We need the foot of a robot arm, 1,000 a year. It stands on a closed steel deck with four M10 threads on a 174 mm circle.

Heights are from the deck. The first joint's axis is upright and central. Its flange is a 132.95 mm spigot that seats at 68.7 and ends at 79.7. Twelve radial M4 countersunk screws hold it at 74.2, and a 5 mm pin at 62.5 mm radius clocks it. A trim ring and rubber band sit round the joint on Ø143, between 60.2 and 79.7, flush with Ø148. The housing above turns from 80.2 up.

A cable socket with an M20 × 1.5 thread, 12 mm long, enters from the side at height 30. Inside, its 5.5 mm bundle needs a clip and its earth lead a screw, both M4.

The worst load is 532 N m of tilt or twist, when a brake slips. Expect coolant mist.

The shape widens from the Ø148 joint to a Ø200 foot, to stand outside the bolts. I cast it in A356 in a gravity die. The inside is open to the deck, so it needs no core.

Tilt over a corner puts up to 532 / 0.174 = 3.1 kN on one bolt, which is light work for M10. Their heads would break through the sloping side, so each bolt stands in a pocket with a milled seat 12 mm above the deck. The room inside keeps a wall round each pocket. Two 6 mm holes beside opposite bolts can take locating dowels.

The neck is turned and bored to 133 mm, with a shoulder at 68.7 that carries the spigot. A flat boss runs down to the foot and gives the socket a square face. Two bosses inside, at 33 mm height, take the clip and the earth screw from below.

Under a bare foot, coolant would creep to the wires. So the base is bolted down on a 3 mm bead of silicone sealant that runs all round the room, inside the bolt and dowel holes, where the foot is about 8 mm wide at its narrowest. The bolts are tightened while the bead is wet, so that metal meets metal and the heights hold. The sealant is a neutral-cure one, as the acid from the common kind would attack the aluminium and the copper.

The part in FreeCAD (millimetres):

```python
"""Base."""

import math
import FreeCAD as App
import Part
from FreeCAD import Vector

SHOULDER_HEIGHT = 165.2
LEAD_IN = 0.5
PITCH = {2: 0.4, 2.5: 0.45, 3: 0.5, 4: 0.7, 5: 0.8, 6: 1, 8: 1, 10: 1.5, 12: 1, 20: 1.5, 23: 1}  # fine from M8 on, but for M10
CLEARANCE = {2.5: 2.9, 3: 3.4, 4: 4.5, 5: 5.5, 6: 6.6, 10: 11}
SINK = 2.24  # ISO 10642 head over its thread
SUNK = 0.3  # countersunk heads lie this far under a round face
DRILL_POINT = 0.3  # length of a 118 degree point over its diameter


class Screws:
    def __init__(self, size, length, count, circle=0):
        self.size = size
        self.length = length
        self.count = count
        self.circle = circle


class Neck:
    """The socket on which two links meet: the other link's spigot enters it, a diamond pin clocks it, and a band hides the radial screws."""

    d = 148  # the link's outside at the seam
    length = 19.5
    outside = 143
    bore = 133
    seat = 8.5  # where the bore ends in a shoulder, from the neck's root
    screws = Screws(4, 12, 12)
    pin = (5, 10)  # the diamond pin, half in the shoulder and half in the spigot
    # The middle of the overlap, unless the countersink would break the neck's end there.
    screw_z = min((length + max(seat, 0)) / 2, length - 0.6 - SINK * screws.size / 2)
    mouth_r = bore / 2 - pin[0] - 2.5


PORT_Z = 105
BASE_HEIGHT = SHOULDER_HEIGHT - PORT_Z
FOOT_D, FOOT_HEIGHT = 200, 10  # bolted down on a bead of neutral-cure silicone, inside the bolt and dowel holes
BASE_BOLTS = Screws(10, 30, 4, 174)
BASE_WALL = 8
POCKET_R, POCKET_AT, POCKET_FLOOR, SPOT_FACE = 25, 99.5, 12, 1.2
DOWEL_D, DOWEL_ANGLE = 6, 55  # two locating holes beside opposite bolts
OUTLET_D, OUTLET_Z, OUTLET_THREAD = 42, 30, 20
CLIP_BOSS, CLIP_BOSS_D, CLIP_SCREW = (63, -16.5, 33), 10, Screws(4, 8, 1)  # a P-clip takes the wires' twist off the socket
EARTH_BOSS = (63, 16.5, 33)
EARTH_SCREW = Screws(4, 8, 1)


def polar(r, angle, z=0.0):
    return Vector(r * math.cos(math.radians(angle)), r * math.sin(math.radians(angle)), z)


def angles(count, half_step=False):
    return [(k + 0.5 * half_step) * 360 / count for k in range(count)]


def circle_of(screws, z, half_step=False):
    return [polar(screws.circle / 2, a, z) for a in angles(screws.count, half_step)]


def revolved(*points, z=0.0):
    """A half section of (radius, height) points, revolved about the z axis."""
    outline = [Vector(r, 0, z + h) for r, h in points]
    face = Part.Face(Part.makePolygon(outline + outline[:1]))
    return face.revolve(Vector(0, 0, 0), Vector(0, 0, 1), 360)


def drilled(at, along, d, depth, tap=0, tap_depth=0, sink=0, ream=0, flat=False):
    """What drill, tap and countersink take out, from the point `at` on."""
    r = (ream or d) / 2
    if tap:
        mouth = [(tap / 2, -1), (tap / 2, tap_depth), (r, tap_depth)]
    elif sink:
        mouth = [(sink / 2, -1), (sink / 2, 0), (r, sink / 2 - r)]
    else:
        mouth = [(r, -1)]
    tool = revolved((0, -1), *mouth, (r, depth), (0, depth + (0 if flat else DRILL_POINT * d)))
    tool.Placement = App.Placement(Vector(at), App.Rotation(Vector(0, 0, 1), Vector(along)))
    return tool


def tapped(at, along, size, depth, through=0):
    """A tapped hole: drilled three pitches deeper than its thread, or to the depth `through`."""
    pitch = PITCH[size]
    return drilled(at, along, round(size - pitch, 2), through or depth + 3 * pitch, size, depth)


def neck_bores(neck, z):
    size = neck.screws.size
    bores = [
        drilled(polar(neck.outside / 2 - SUNK, a, z + neck.screw_z), polar(-1, a), CLEARANCE[size],
                (neck.outside - neck.bore) / 2 + 0.5, sink=SINK * size)
        for a in angles(neck.screws.count, True)
    ]
    d, length = neck.pin
    pin_point = polar((neck.bore - d) / 2 - 1.5, 90, z + neck.seat)
    return bores + [drilled(pin_point, (0, 0, -1), d - 0.2, length / 2 + 1, ream=d)]


def neck_body(neck, z):
    """The neck before its socket is bored."""
    r = neck.outside / 2
    return revolved((neck.mouth_r, 0), (r, 0), (r, neck.length - 0.3), (r - 0.3, neck.length), (neck.mouth_r, neck.length), z=z)


def socket(neck, z):
    r = neck.bore / 2
    return revolved((0, neck.seat), (r, neck.seat), (r, neck.length - LEAD_IN), (r + LEAD_IN + 0.2, neck.length + 0.2), (0, neck.length + 0.2), z=z)


BOLT_ANGLES = angles(BASE_BOLTS.count, True)


def bolt_seats():
    return [drilled(p, (0, 0, -1), 20.5, SPOT_FACE, flat=True) for p in circle_of(BASE_BOLTS, POCKET_FLOOR + SPOT_FACE, True)]


def base_bores():
    bolts = [drilled(p, (0, 0, -1), CLEARANCE[BASE_BOLTS.size], POCKET_FLOOR + 3) for p in circle_of(BASE_BOLTS, POCKET_FLOOR + SPOT_FACE, True)]
    dowels = [
        drilled(polar(BASE_BOLTS.circle / 2 + 5, a, POCKET_FLOOR + SPOT_FACE), (0, 0, -1), DOWEL_D - 0.2, POCKET_FLOOR + 3, ream=DOWEL_D)
        for a in (DOWEL_ANGLE, DOWEL_ANGLE + 180)
    ]
    outlet = tapped((FOOT_D / 2, 0, OUTLET_Z), (-1, 0, 0), OUTLET_THREAD, 12, through=28)
    bosses = [tapped(at, (0, 0, 1), screws.size, screws.length) for at, screws in ((CLIP_BOSS, CLIP_SCREW), (EARTH_BOSS, EARTH_SCREW))]
    return bolts + dowels + [outlet] + bosses + neck_bores(Neck, BASE_HEIGHT)


def base_skin():
    skin = revolved((0, 0), (FOOT_D / 2, 0), (FOOT_D / 2 - 0.4, FOOT_HEIGHT), (Neck.d / 2, BASE_HEIGHT), (0, BASE_HEIGHT))
    # the outlet's boss runs down to the foot
    x = FOOT_D / 2
    right = Vector(x, OUTLET_D / 2, OUTLET_Z + 1)
    left = Vector(x, -OUTLET_D / 2, OUTLET_Z + 1)
    foot_left = Vector(x, -OUTLET_D / 2 - 1.2, 0)
    foot_right = Vector(x, OUTLET_D / 2 + 1.2, 0)
    outline = Part.Wire([
        Part.Arc(right, Vector(x, 0, OUTLET_Z + OUTLET_D / 2), left).toShape(),
        Part.LineSegment(left, foot_left).toShape(),
        Part.LineSegment(foot_left, foot_right).toShape(),
        Part.LineSegment(foot_right, right).toShape(),
    ])
    skin = skin.fuse(Part.Face(outline).extrude(Vector(-OUTLET_D, 0, 0))).removeSplitter()
    pockets = [
        Part.makeCone(POCKET_R - 2, POCKET_R, BASE_HEIGHT - POCKET_FLOOR, polar(POCKET_AT, a, POCKET_FLOOR + SPOT_FACE))
        for a in BOLT_ANGLES
    ]
    return skin.cut(pockets)


def slot(start, end, r):
    """The outline of a slot between the centres of its round ends."""
    out = (end - start).normalize() * r
    side = Vector(-out.y, out.x, 0)
    return Part.Wire([
        Part.LineSegment(start + side, end + side).toShape(),
        Part.Arc(end + side, end + out, end - side).toShape(),
        Part.LineSegment(end - side, start - side).toShape(),
        Part.Arc(start - side, start - out, start + side).toShape(),
    ])


def base_room():
    """Open to the deck, with a wall round each bolt pocket, and bosses for the clip and the earth."""
    top = Neck.bore / 2 - 3
    room = revolved((0, -4), (FOOT_D / 2 - BASE_WALL - 0.5, -4), (FOOT_D / 2 - BASE_WALL - 1, FOOT_HEIGHT - 2), (top, BASE_HEIGHT - 1), (0, BASE_HEIGHT - 1))
    room = room.cut([Part.makeCone(POCKET_R + 4, POCKET_R + 7, BASE_HEIGHT + 5, polar(POCKET_AT, a, -5)) for a in BOLT_ANGLES])
    for x, y, z in (CLIP_BOSS, EARTH_BOSS):
        r = CLIP_BOSS_D / 2
        r_top = r + (BASE_HEIGHT - z) * math.tan(math.radians(2))
        low = slot(Vector(x, y, z), Vector(1.4 * x, 1.4 * y, z), r)
        high = slot(Vector(x, y, BASE_HEIGHT), Vector(1.4 * x, 1.4 * y, BASE_HEIGHT), r_top)
        room = room.cut(Part.makeLoft([low, high], True, True))
    return room


def make_base():
    base = base_skin().cut(base_room())
    base = base.cut(Part.makeCylinder(Neck.mouth_r, 6, Vector(0, 0, BASE_HEIGHT - 3)))
    base = base.fuse(neck_body(Neck, BASE_HEIGHT)).removeSplitter()
    base = base.cut(socket(Neck, BASE_HEIGHT))
    base = base.cut(bolt_seats())
    return base.cut(base_bores()).removeSplitter()


result = make_base()
Part.show(result)
```
